This part separates the wet rear section of a clean-room machine from the hood above it. It carries a fan filter unit that blows clean air down. Measure from the machine's centre line and from the section's front edge.

- It lies on bars whose tops are level: crossways at 0 to 50, 770 to 820 and 1130 to 1180 behind the edge, and along both sides from 1350 outwards.
- Folded lips at both sides and at the rear leave room for 2740 of width and 1150 of depth. In front there is no lip: the next deck ends at the section's edge.
- The filter unit is 1175 x 575 and weighs 29 kg. Its outlet is 1135 x 535, centred 450 left and 410 behind the edge.
- Cables pass in a grommet for a 50 mm hole, 1300 right and 880 behind the edge.
- Air may pass only through the filter. The air below is damp.
- 20 a year.

One flat sheet of 304 does the job: 2736 x 1148 x 1.5, cut by laser. It leaves 2 mm to each lip, so it drops in without force. It has no joints, and the bars below give a continuous line for sealant.

The outlet opening is 1135 x 535 with 10 mm corners, so the unit rests on a rim 20 wide all round and covers the edge.

The rim stands free of the bars, so I check it. Each long side carries half of 284 N over 1175 mm, about 82 from the bar. That is 0.121 x 82 = 9.9 N mm per mm, or 27 MPa in 1.5 mm sheet, and it sags about 0.4 mm. Stiffening folds are not needed.

The grommet's hole is cut in the same program.

A bare rim that sags 0.4 mm would let air past the filter. So once the unit stands, a 5 mm fillet of the same sealant as on the bars is run all round its foot, in the corner between its sides and the sheet. It doesn't go under the unit, because the roof touches the unit's top and leaves no height for a bead. To change the unit, the fillet is cut with a knife and run afresh.

The grommet's 42 bore would also stand open round its cables. It is packed with closed-cell foam round them, and sealed over from above.

The part in CadQuery (millimetres):

```python
"""Chamber deck.

The origin is the middle of the sheet's underside, 574 behind the section's front edge; x points right, y to the rear.
The y values below count from the machine's front, which is 2120 before that edge.
At assembly the filter unit is sealed round its foot, not under it, and the grommet round its cables.
"""

import cadquery as cq


def size_of(limits):
    return limits[1] - limits[0]


def middle(limits):
    return sum(limits) / 2


WIDTH = 2800
DEPTH = 3300
SPLIT_Y = 2120  # the front and rear modules part here
SKIN = 1.5
CABINET_Y = 835
PORT_MIDDLE_X = -295
FASCIA_LIP = 30
FFU_L = 1175
FFU_W = 575
FFUS = [(PORT_MIDDLE_X, 430), (-640, 1150), (640, 1150), (-640, 1780), (640, 1780), (-450, 2530)]
DECKS = {"Port deck": (FASCIA_LIP + 2, CABINET_Y), "Cell deck": (CABINET_Y, SPLIT_Y), "Chamber deck": (SPLIT_Y, DEPTH - FASCIA_LIP - 2)}
DROP_HOLE = 50
FRONT_TRAY_Y = 90
SIDE_TRAY_X = 1300
CROSS_TRAY_Y = 775
CABINET_DROP_X = 826
DROPS = {"signal": (CABINET_DROP_X, FRONT_TRAY_Y), "power": (CABINET_DROP_X, CROSS_TRAY_Y), "cell": (SIDE_TRAY_X, 1400), "service": (SIDE_TRAY_X, 3000)}


def within(places, limits):
    return [(x, y - middle(limits)) for x, y in places if limits[0] < y < limits[1]]


name = "Chamber deck"

ffu_openings = (
    cq.Workplane("XY")
    .pushPoints(within(FFUS, DECKS[name]))
    .rect(FFU_L - 40, FFU_W - 40)
    .extrude(SKIN)
    .edges("|Z")
    .fillet(10)
)

drop_holes = (
    cq.Workplane("XY")
    .pushPoints(within(DROPS.values(), DECKS[name]))
    .circle(DROP_HOLE / 2)
    .extrude(SKIN)
)

sheet = (
    cq.Workplane("XY")
    .rect(WIDTH - 2 * FASCIA_LIP - 4, size_of(DECKS[name]))
    .extrude(SKIN)
    .cut(ffu_openings)
    .cut(drop_holes)
)

result = sheet
```
